Two red eyes in the nose of a small flying toy have to glow from lamps on a circuit board about 5 mm lower, just behind their rear ends. Please design what fills the two windows.

Datum: floor under the toy's middle, z up, nose to -y. The nose's roof is 1.1 mm thick, with its underside at z 38.4. Each window is a triangle, 0.1 mm larger all round than one with corners at (1.1, -23.3), (3.3, -25.7) and (7.2, -17.2); the other is its mirror image. A round boss hangs from the roof at (0, -20.8). It is 3.2 mm across at its end, z 36.6, and widens upward by 1° a side. A chassis post 5.5 mm across later comes up round it to z 37.4.

Inside, the nose narrows from 19 mm wide at y -17 to 8 mm at y -26.5. The part must stay put while the roof is handled alone. It gets knocked in crashes. We need 100,000 sets a year.

Both eyes stand on one plate, so there is one piece to place and neither eye can turn in its window. It is injection moulded in red polycarbonate, which passes the lamps' light and takes knocks.

The plate is 1.0 mm thick and fills the space between the roof at z 38.4 and the post at z 37.4. Once the toy is closed it is trapped, without screws or glue. Until then it has to hold itself on the boss. Its hole is 3.3 mm round with six flats 3.18 mm across, and the flats bite 0.05 to 0.07 mm, on the diameter, into the tapering boss. A lead-in on the top face, where the boss enters, starts it straight.

The eyes rise through the 1.1 mm roof and stand 0.2 mm proud. A low three-sided point of another 0.4 mm gives each a faceted look. The sides have 2° of draft, which also eases the eyes into their windows.

The model, in FreeCAD:

```python
"""Eye lens."""

import math
import FreeCAD as App
import Part
from FreeCAD import Vector

BODY_WALL = 1.1
DRAFT = 2
GAP = 0.1  # between mouldings that meet
LEAD_IN = 0.3
BOSS_D = 3.2  # takes the thread
DECK_Z = 39.5
EYE = [(1.1, -23.3), (3.3, -25.7), (7.2, -17.2)]
EYE_CORNER = 0.25
NOSE_SCREW_Y = -20.8
LENS_T, LENS_PROUD, LENS_FACET = 1.0, 0.2, 0.4
LENS_PLAY, LENS_GRIP, LENS_FLATS = 0.1, 0.02, 6  # on the boss: the round of the bore, and flats in it that crush
LENS_TOP_Z = DECK_Z - BODY_WALL
LENS_Z = LENS_TOP_Z - LENS_T
LENS_PLATE = [(3.6, -26.1), (7.8, -17.2), (7.2, -16.2)]
UP, DOWN = Vector(0, 0, 1), Vector(0, 0, -1)


def both_sides(half):
    """The whole of a plan outline whose +x half is given, from the nose to the tail."""
    return half + [(-x, y) for x, y in half[::-1] if x]


def on_side(points, side):
    return [(side * x, y) for x, y in points][::side]


def normals(points):
    """The outward direction of each side of an anticlockwise outline."""
    corners = [Vector(x, y, 0) for x, y in points]
    return [(b - a).cross(UP).normalize() for a, b in zip(corners, corners[1:] + corners[:1])]


def grown(points, by, z):
    """An anticlockwise outline with each side moved out by so much, at height z."""
    outward = normals(points)
    return [Vector(x, y, z) + (outward[k - 1] + outward[k]) * (by / (1 + outward[k - 1].dot(outward[k])))
            for k, (x, y) in enumerate(points)]


def plan(points, z, grow=0, corner=0):
    """A level wire of the outline, grown or shrunk, with round corners."""
    if not corner:
        corners = grown(points, grow, z)
        return Part.makePolygon(corners + corners[:1])
    outward = normals(points)
    arcs = []
    for k, centre in enumerate(grown(points, grow - corner, z)):
        middle = (outward[k - 1] + outward[k]).normalize()
        arcs.append([centre + n * corner for n in (outward[k - 1], middle, outward[k])])
    edges = []
    for arc, following in zip(arcs, arcs[1:] + arcs[:1]):
        edges.append(Part.Arc(*arc).toShape())
        edges.append(Part.LineSegment(arc[2], following[0]).toShape())
    return Part.Wire(edges)


def drafted(points, z, height, corner=0):
    """The outline raised from z, with its sides leaning in by the draft."""
    inset = height * math.tan(math.radians(DRAFT))
    top = plan(points, z + height, grow=-inset, corner=corner - inset if corner else 0)
    return Part.makeLoft([plan(points, z, corner=corner), top], True, True)


def pin(x, y, root, tip, d, draft):
    """An upright boss or core pin, d across at its tip and drafted from its root."""
    height = abs(tip - root)
    root_r = d / 2 + height * math.tan(math.radians(draft))
    return Part.makeCone(root_r, d / 2, height, Vector(x, y, root), UP if tip > root else DOWN)


lens = drafted(both_sides(LENS_PLATE), LENS_Z, LENS_T)
for side in (1, -1):
    eye = drafted(on_side(EYE, side), LENS_TOP_Z, BODY_WALL + LENS_PROUD, corner=EYE_CORNER)
    facet = plan(on_side(EYE, side), DECK_Z + LENS_PROUD, grow=-2 * GAP)
    apex = Part.Face(facet).CenterOfMass + Vector(0, 0, LENS_FACET)
    point = Part.makeLoft([facet, Part.Vertex(apex)], True, True)
    lens = lens.fuse(eye).fuse(point).removeSplitter()

bore = Part.makeCylinder((BOSS_D + LENS_PLAY) / 2, LENS_T, Vector(0, NOSE_SCREW_Y, LENS_Z))
flats_r = (BOSS_D - LENS_GRIP) / 2 / math.cos(math.pi / LENS_FLATS)
angles = [2 * math.pi * k / LENS_FLATS for k in range(LENS_FLATS)]
flats = [Vector(flats_r * math.cos(a), NOSE_SCREW_Y + flats_r * math.sin(a), LENS_Z) for a in angles]
bore = bore.common(Part.Face(Part.makePolygon(flats + flats[:1])).extrude(UP * LENS_T))
lens = lens.cut(bore)
lens = lens.cut(pin(0, NOSE_SCREW_Y, LENS_TOP_Z, LENS_TOP_Z - LEAD_IN, BOSS_D - GAP, draft=40))

result = lens.removeSplitter()
Part.show(result)
```
